An underwater thruster hangs beside a bulkhead and pushes up to 50 N either way along its own axis. Design the stand that carries it, 25 a year, for sea water.

Datum: the pod's axis, at the point 76 mm behind its nose; Y runs towards the tail. The pod is 48 mm across. It swells to 50 ahead of Y -20, and has ribs 2 wide and 50 across at Y -6.5, 6.5, 21.5 and 34.5. Two worm-drive clips, 9 mm wide, go round it at Y -14 and 14.

The bulkhead's flat face is parallel to the axis and 128 mm from it. It is 15 mm thick, with M4 countersunk holes at Y -6 and 24, level with the axis. Another thruster's clips begin at Y 46. The thruster will be taken off and refitted often.

Thrust acts 128 mm from the bulkhead, so the foot must resist 50 x 0.128 = 6.4 N m. I set a 12 mm polypropylene plate on edge, in the plane of that moment. Its foot is 62 mm long, and bending is only about 1 MPa there.

The same moment pulls one screw with roughly 160 N. Threads in the plastic's edge would wear with repeated refitting, so each screw ends in a steel barrel nut, 10.5 mm in from the foot.

The other edge is milled to a saddle of 24 mm radius. Notches pass the pod's ribs, and the front corner is cut back clear of the swell. Two slots, 15 x 5 mm, let the clips pull on the plate 32 mm from the axis. The outline is routed from sheet, then the saddle is milled on edge.

CAD program (CadQuery, mm):

```python
"""Lateral stand."""

import cadquery as cq

CLEARANCE = {2: 2.4, 2.9: 3.3, 3: 3.4, 4: 4.5, 5: 5.5}  # ISO 273, medium
PLAY = 0.1  # added to the barrel nut's hole
BARREL_D = 7
BARREL_PAST = 2
SIDES = (-1, 1)  # towards the pod's nose, towards its tail
YELLOW_T = 12
BLACK_T = 15
BULKHEAD_X = (233.5, 453.5)
POD_D = 48
POD_BLEND = (40, 56)
STAND_AT = 90
BAND_AT = 14
BAND_W = 9
SLOT_AT = 32
RIB_W, RIB_GAP = 2, 1  # the pod's ribs are set for bands 76 and 104 from its nose; this stand's bands lie at 62 and 90
RIB_Z = sorted(STAND_AT + a * BAND_AT + b * (BAND_W / 2 + RIB_GAP + RIB_W / 2) for a in SIDES for b in SIDES)
LATERAL_NOSE = (318, -147, 161)
LATERAL_STAND_AT = 76
LATERAL_FOOT, LATERAL_SCREW_Y, LATERAL_NUT = (-29, 33), (-6, 24), 10.5

LATERAL_REACH = BULKHEAD_X[1] - BLACK_T / 2 - LATERAL_NOSE[0]

SADDLE_X = POD_D / 2 - 1


def stand_cuts(along):
    """Slots for the bands, and notches for the pod's ribs."""
    slots = (
        cq.Workplane("XY")
        .pushPoints([(SLOT_AT + 2.5, s * BAND_AT) for s in SIDES])
        .slot2D(BAND_W + 6, 5, 90)
        .extrude(YELLOW_T, both=True)
    )
    notches = (
        cq.Workplane("XY")
        .pushPoints([(SADDLE_X, z - along) for z in RIB_Z])
        .slot2D(7, 3.6)
        .extrude(YELLOW_T, both=True)
    )
    return slots, notches


def lateral_stand_plate():
    y0, y1 = LATERAL_FOOT
    toe = [(SADDLE_X, POD_BLEND[1] + 4 - LATERAL_STAND_AT), (SADDLE_X + 4, y0)]  # clear of the pod's swell
    return (
        cq.Workplane("XY")
        .polyline([*toe, (LATERAL_REACH, y0), (LATERAL_REACH, y1), (SADDLE_X, y1 - 4)])
        .close()
        .extrude(YELLOW_T / 2, both=True)
        .edges(
            cq.selectors.NearestToPointSelector((SADDLE_X + 4, y0, 0))
            + cq.selectors.NearestToPointSelector((SADDLE_X, y1 - 4, 0))
        )
        .fillet(3)
    )


def barrel_seats(depth, thickness):
    """In a plate about Z = 0: screw holes in its edge, and across each the hole for a barrel nut."""
    screws = (
        cq.Workplane("YZ", origin=(LATERAL_REACH, 0, 0))
        .pushPoints([(y, 0) for y in LATERAL_SCREW_Y])
        .circle(CLEARANCE[4] / 2)
        .extrude(-(depth + BARREL_D / 2 + BARREL_PAST))
    )
    nuts = (
        cq.Workplane("XY")
        .pushPoints([(LATERAL_REACH - depth, y) for y in LATERAL_SCREW_Y])
        .circle((BARREL_D + PLAY) / 2)
        .extrude(thickness, both=True)
    )
    return screws, nuts


plate = lateral_stand_plate()
for cuts in stand_cuts(LATERAL_STAND_AT):
    plate = plate.cut(cuts)

pod = cq.Workplane("XZ").circle(POD_D / 2).extrude(50, both=True)
plate = plate.cut(pod)

for holes in barrel_seats(LATERAL_NUT, YELLOW_T):
    plate = plate.cut(holes)

result = plate
```
